Please design the fixed half of a water-lubricated shaft bearing. It sits in a multistage pump's first stage and holds the shaft on centre there.

It is pressed into a stainless steel holder with a bore of 53.00 mm. The pocket is 20 mm high from its floor to a rim that is rolled in over the top afterwards. The floor has an opening of 48 mm, and the rim closes to 51 mm.

A tungsten carbide sleeve, 45.00 mm across and 20 mm high, turns inside it at the same height, at 2975 rpm. The shaft's other guides have 0.15 mm radial play. Yours must guide more closely than they do, so that it takes the side load first. It carries no thrust.

The only lubricant is the pumped water, clean but not filtered, from 20 to 80 °C and sometimes chlorinated. The bearing should last 12,000 hours. One per pump, 1,500 a year.

The sleeve slides at 311.5 × 0.0225 = 7 m/s, with only unfiltered water between the faces. A soft ring would hold grit and wear, so this one is tungsten carbide too. It is pressed, sintered and then ground, since it is too hard for ordinary cutting tools.

The bore is 45.1 mm. That gives 0.05 mm radial play before the ring is pressed in, a third of what the other guides have, so this bearing locates the shaft.

The outside is 53.06 mm, an interference of 0.03 mm on the radius. Steel grows more than carbide when warm: from 20 to 80 °C the seat gains about 11 × 10⁻⁶ × 60 × 26.5 = 0.017 mm on the ring. With an interference below that, the ring would come loose in hot water. Even 0.02 mm is too little in practice: less than 0.003 mm of it is left at 80 °C, which the tolerances of bore and ring use up, and the rolled rim doesn't stop a loose ring from turning. So each ring is matched to its holder's measured bore for 0.03 mm on the radius; that leaves about 0.012 mm at 80 °C. Pressed in so, the ring's own bore closes by about 0.006 mm on the radius, and the play of 0.044 mm is still under a third of the other guides'.

It fills the pocket's 20 mm, so the rolled rim holds it down. All four edges have 0.4 mm chamfers, because sharp carbide edges chip, and because the ring must find its way into the press fit.

The model, in CadQuery:

```python
"""Bearing ring."""

import cadquery as cq

PRESS = 0.03  # on the radius; each ring is matched to its holder's measured bore
BUSH_R = 26.5
BUSH_H = 20
BEARING_RING = (22.55, BUSH_R + PRESS)
CARBIDE_EDGE = 0.4


def ring(inner, outer, height):
    return cq.Workplane("XY").circle(outer).circle(inner).extrude(height)


def bush(inner, outer, height, edge):
    """A ring with all four edges chamfered."""
    return ring(inner, outer, height).edges("%CIRCLE").chamfer(edge)


result = bush(*BEARING_RING, BUSH_H, CARBIDE_EDGE)
```
